- Upright at each side of an air shower's sliding-door openings. One design should serve left and right.
- Datum: its foot on the sill, at the unit's front plane and the doorway's edge.
- The roof rail is 2,148 mm up; a lip seal needs 5 mm under it.
- A 304 lintel, 40 mm deep, joins the jamb from 1,948 to 1,983 mm up.
- The leaf slides by with its frame 45 mm behind the front and some strips 1 mm nearer. No gap may exceed 8 mm, and a brush 7 mm wide and 6 mm high must bear on the leaf.
- A fascia begins 25 mm outward. Its four M4 studs enter sideways, 10 mm behind the front, at 111.5, 751.5, 1,391.5 and 2,031.5 mm up.
- A head bracket's 4.8 mm tapping screw enters the outer side 2,118 mm up, 29.5 mm behind the front.
- A 304 cleat, 3 mm thick, is welded to the outer side at the foot, 19 to 40 mm behind the front, and screwed to the sill.
- Load: 300 N from a shoulder at mid-height. Wiped with 70 % isopropanol.
- 800 a year.

A straight upright with a flat face on every side suggests stock tube. I saw 25 × 40 × 1.5 mm rectangular tube to 2,143 mm, which leaves the 5 mm for the seal. It is 304, to weld to the lintel, and polished instead of coated because it is wiped.

The 40 mm depth fills the space from the front plane to 5 mm from the leaf's frame. That is too narrow for a finger, and it presses a 6 mm brush in by 1 mm. The 25 mm width reaches from the doorway to the fascia.

A 300 N push at mid-height strains the tube most when it comes sideways, from someone in the doorway. Even without help from the fascia, 300 × 2,143/4 over about 1,470 mm³ gives 109 MPa, about half the yield of 304. Pushed from the front, the tube can bow about 8 mm. It then closes the 5 mm gap and leans on the leaf, which is made for the same push, until the push ends.

All holes are in the outer side, out of sight. Four of 4.5 mm take the fascia's studs and lie evenly about the middle. The 3.8 mm pilot hole for the head bracket is repeated at the foot. Turned end for end, the same piece therefore fits the other side of the doorway.

CAD program (CadQuery, mm):

```python
"""Jamb, lying along x with its middle at the origin.

At the right of the doorway, seen from outside, +x is up, +z the front and -y the outer side.
"""

import cadquery as cq

DEPTH = 1200
BODY_H = 2250
LEG_H = 90
TUBE = 50
PLATE = 2
FACE_Y = -DEPTH / 2
BASE_Z, ROOF_Z = LEG_H + TUBE, LEG_H + BODY_H
FLOOR_Z = BASE_Z + PLATE
EAVES_Z = ROOF_Z - TUBE
WALL_H = EAVES_Z - FLOOR_Z
JAMB_W = 25
JAMB_DEEP = 40
JAMB_WALL = 1.5
JAMB_Y = FACE_Y + JAMB_DEEP / 2
EAVES_GAP = 5  # the jamb stands so far short of the roof rail, and a lip seal closes the gap
FRAME_H = WALL_H - EAVES_GAP
CLEAT_W = 21
CLEAT_HOLE = 30
FASCIA_FIX_ZS = (-960, -320, 320, 960)  # the fascia's studs, from the jamb's middle
CLEAR = {3: 3.2, 3.5: 4, 4: 4.5, 4.8: 5.5, 5: 5.5, 6: 6.6, 8: 8.2}
PILOT = {3.5: 2.8, 4.8: 3.8}
FASCIA_STUD_Y = FACE_Y + 10
BOTH = (1, -1)

JAMB_SCREW_X = FRAME_H / 2 + EAVES_GAP - CLEAT_HOLE
JAMB_SCREW_Z = (CLEAT_W - JAMB_DEEP) / 2


def holes(spots, d, depth=8):
    """Drills for the fasteners at spots, through the wall on the jamb's -y side."""
    return (
        cq.Workplane("XZ", origin=(0, -JAMB_W / 2, 0))
        .pushPoints(spots)
        .circle(d / 2)
        .extrude(-depth)
    )


def tube(length, w, h, wall):
    """Box section along x."""
    r = 2 * wall
    bore = cq.Workplane().box(length, w - 2 * wall, h - 2 * wall).edges("|X").fillet(r - wall)
    return cq.Workplane().box(length, w, h).edges("|X").fillet(r).cut(bore)


jamb = (
    tube(FRAME_H, JAMB_W, JAMB_DEEP, JAMB_WALL)
    .cut(holes([(z, JAMB_Y - FASCIA_STUD_Y) for z in FASCIA_FIX_ZS], CLEAR[4]))
    # at both ends: the left jamb stands the other way up
    .cut(holes([(s * JAMB_SCREW_X, JAMB_SCREW_Z) for s in BOTH], PILOT[4.8]))
)

result = jamb
```
